Under the tray of a laptop stand, two of these join it to its hinge. The tray is 9 mm MDF and may be drilled from above. Take the hinge pin's axis as datum: the tray's underside is 27 mm above it. The pin is 6 mm, must sit tight, and ends 47 mm from the stand's centre line without sticking out. An arm turns beside the bracket, whose inner face belongs 32.2 mm from the centre line.

A wire prop, 5 mm thick, swings in the bracket 44 mm behind the pin and 20 mm above it, entering 14 mm from the inner side. It pushes with up to 43 N on each bracket, and can pull. When the stand folds, there is room for 50 mm below the tray. 6,000 a year, left and right.

Both holes go right through, so one outline serves left and right. It is routed from 15 mm MDF, which reaches from the arm's side to just past the pin's end and covers the prop's 14 mm.

The foot against the tray is 108 mm long, because it has to reach past the prop's hole, and the flanks slope in to a crown 43 mm below the tray. That leaves 13 mm of board under the pin. The prop's hole has only about 4 mm of board around it at the thinnest, but 43 N on 5 by 14 mm is just 0.6 MPa.

The pin's hole is 5.9 mm, to grip; the prop's is 5.5 mm, to swing. Two screws from above go into 2.8 mm pilots, 62 mm apart, one either side of the pin. Edges are eased, except at the foot, which sits flat on the tray.

The part in CadQuery (millimetres):

```python
"""Bracket, in side view: X toward the rear, Y upward. Y = 0 is the tray's underside and X = 0 the middle of the tray's depth; the hinge pin's axis is at TRAY_PIN."""

from math import radians, tan
import cadquery as cq

EASE = 1  # radius on the boards' edges
PIN_TIGHT = 5.9
WIRE_HOLE = 5.5  # a strut whose ends are a little out of line still falls by its own weight
SCREW_HEAD = 8
COUNTERSINK = 9
PILOT = 2.8
TRAY_SCREW_L = 25
LUG_T = 15
TRAY_T = 9
TRAY_PIN = (-41, -27)
BRACKET_AT, BRACKET_PITCH = -37, 62
BRACKET_L, BRACKET_H, BRACKET_SLANT, BRACKET_R = 108, 43, 52, 16
PROP_EYE = (3, -7)
BRACKET_SCREWS = [BRACKET_AT + s * BRACKET_PITCH / 2 for s in (-1, 1)]
HEAD_SUNK = (COUNTERSINK - SCREW_HEAD) / 2
TRAY_PILOT_DEPTH = TRAY_SCREW_L + HEAD_SUNK - TRAY_T + 1


def free_edges(board):
    """The outline on both faces of a board, without the edge at Y = 0 that sits on the tray."""
    return board.faces("|Z").edges("not >Y")


def bracket_outline():
    foot = BRACKET_L / 2
    crown = foot - BRACKET_H / tan(radians(BRACKET_SLANT))
    corners = [(-foot, 0), (-crown, -BRACKET_H), (crown, -BRACKET_H), (foot, 0)]
    return [(BRACKET_AT + x, y) for x, y in corners]


bracket = (
    cq.Workplane("XY")
    .polyline(bracket_outline())
    .close()
    .extrude(LUG_T / 2, both=True)
    .edges("|Z")
    .edges("<Y")
    .fillet(BRACKET_R)
)
bracket = free_edges(bracket).fillet(EASE)

bracket = (
    bracket.copyWorkplane(cq.Workplane("XY", origin=(0, 0, LUG_T / 2)))
    .pushPoints([TRAY_PIN])
    .hole(PIN_TIGHT)
    .pushPoints([PROP_EYE])
    .hole(WIRE_HOLE)
    .copyWorkplane(cq.Workplane("XZ"))
    .pushPoints([(x, 0) for x in BRACKET_SCREWS])
    .circle(PILOT / 2)
    .cutBlind(TRAY_PILOT_DEPTH)
)

result = bracket
```
